- Two of these turn a toy's upright drive spindle into a level wheel axle, one to one.
- Datum: the point where the two shaft axes cross, at 90°.
- Both shafts are steel, 2.0 in diameter, with a shoulder of 2.5 that sets the gear's place. On the axle the shoulder meets the gear's small end, 2.4 from the datum. On the spindle it meets the gear's back, 5.4 from the datum.
- Housing faces stand 5.5 from the datum behind both gears. Round the axle there is a free radius of 4.7.
- Torque 13 mN m running and 49 mN m when the wheels are held fast; 217 rpm.
- Greased once, at assembly.
- 200,000 a year.

The 4.7 radius sets the size, and the stall torque sets the tooth. Ten teeth of module 0.9 with a 25° pressure angle give few, stout teeth. The teeth are cut off at a radius of 4.45, so on the pitch cone they meet only from 2.4 to 4.45 from the datum. At the mean radius of 3.43 the stall load is 49 / 3.43 = 14.3 N. Over a 2.9 face, with a mean module of 0.69 and a form factor of 0.28, that is about 26 MPa, which acetal bears.

The teeth run from 2.4 to 4.6 from the crossing point. A disc of radius 4.45 behind them ties their thick ends together and fills the length up to 5.4. That leaves 0.1 to the housing, which backs the gear when the teeth push it away.

The bore is 1.94, a press fit. Its lead-in is only 0.2 deep, so a land remains for the spindle's shoulder. The mould parts at the teeth's thick end, and all teeth draw straight out.

The part in build123d (millimetres):

```python
"""Mitre gear. With the apex of its cone at the origin. A disc behind the teeth ties them together."""

import math
from build123d import *

PRESS_D = 1.94
JOURNAL_D = 5
PRESSURE = 20
BACKLASH = 0.05
MITRE_TEETH, MITRE_MODULE, MITRE_PRESSURE, MITRE_RIM = 10, 0.9, 25, 4.45  # the teeth bear 26 MPa when the motor stalls
MITRE_TOE, MITRE_HEEL, MITRE_HUB = 2.4, 4.6, 5.4  # heights from the cone's apex
TOP = Plane.XY


def lean(height, draft):
    return abs(height) * math.tan(math.radians(draft))


def polar(radius, degrees, centre=(0, 0)):
    return centre[0] + radius * math.cos(math.radians(degrees)), centre[1] + radius * math.sin(math.radians(degrees))


def stack(plane, *levels):
    """A ruled loft through (height, outline) levels."""
    return Solid.make_loft([Wire.make_polygon([plane.from_local_coords((*p, h)) for p in points]) for h, points in levels], ruled=True)


def turned(plane, at, profile):
    """A body of revolution about the plane's normal, from its closed (radius, height) profile."""
    points = [plane.from_local_coords((at[0] + r, at[1], h)) for r, h in profile]
    return Solid.revolve(Face(Wire.make_polygon(points)), 360, Axis(plane.from_local_coords(at), plane.z_dir))


def bore(plane, at, mouth, end, d, draft=0):
    """A cored hole with a lead-in at its mouth, of diameter d at its end."""
    way, r = math.copysign(1, end - mouth), d / 2 + lean(end - mouth, draft)
    return turned(plane, at, [(0, mouth - way), (r + 0.3, mouth - way), (r + 0.3, mouth), (r, mouth + way * 0.4), (d / 2, end), (0, end)])


def involute(angle):
    return math.tan(angle) - angle


def tooth_half(teeth, module, shift, radius, degrees=PRESSURE):
    """Half the angle that a tooth takes at this radius."""
    pressure, pitch = math.radians(degrees), module * teeth / 2
    base = pitch * math.cos(pressure)
    thickness = module * (math.pi / 2 + 2 * shift * math.tan(pressure)) - BACKLASH
    return thickness / 2 / pitch + involute(pressure) - involute(math.acos(base / max(radius, base)))


def hub_bore(d, mouth, end):
    """A shaft's bore on the Z axis, right through."""
    return bore(TOP, (0, 0), mouth, end + math.copysign(1, end - mouth), d)


def pressed_bore(mouth, end):
    """Its lead-in is short, and leaves a land for the shaft's shoulder."""
    return hub_bore(PRESS_D, mouth + math.copysign(0.2, mouth - end), end)


def mitre_outline(height):
    """The teeth of the back cone's spur gear, seen from the apex on a plane at this height."""
    virtual, cone = MITRE_TEETH * math.sqrt(2), MITRE_MODULE * MITRE_TEETH / math.sqrt(2)
    flank = [(math.tan(math.pi / 4 + math.atan(rise * MITRE_MODULE / cone)) * height, math.degrees(tooth_half(virtual, MITRE_MODULE, 0, cone + rise * MITRE_MODULE, MITRE_PRESSURE)) * math.sqrt(2))
             for rise in (-1.15, -0.55, 0, 0.45, 0.9)]
    return [polar(r, k * 360 / MITRE_TEETH + way * half) for k in range(MITRE_TEETH) for way in (-1, 1) for r, half in flank[::-way]]


with BuildPart() as gear:
    add(stack(TOP, *[(h, mitre_outline(h)) for h in (MITRE_TOE, MITRE_HEEL)]))
    Cylinder(MITRE_RIM, 2 * MITRE_HUB, mode=Mode.INTERSECT)
    add(turned(TOP, (0, 0), [(0, MITRE_HEEL), (MITRE_RIM, MITRE_HEEL), (MITRE_RIM, MITRE_HUB - 0.15), (JOURNAL_D / 2, MITRE_HUB), (0, MITRE_HUB)]))
    add(pressed_bore(MITRE_HUB, MITRE_TOE), mode=Mode.SUBTRACT)

result = gear.part
```
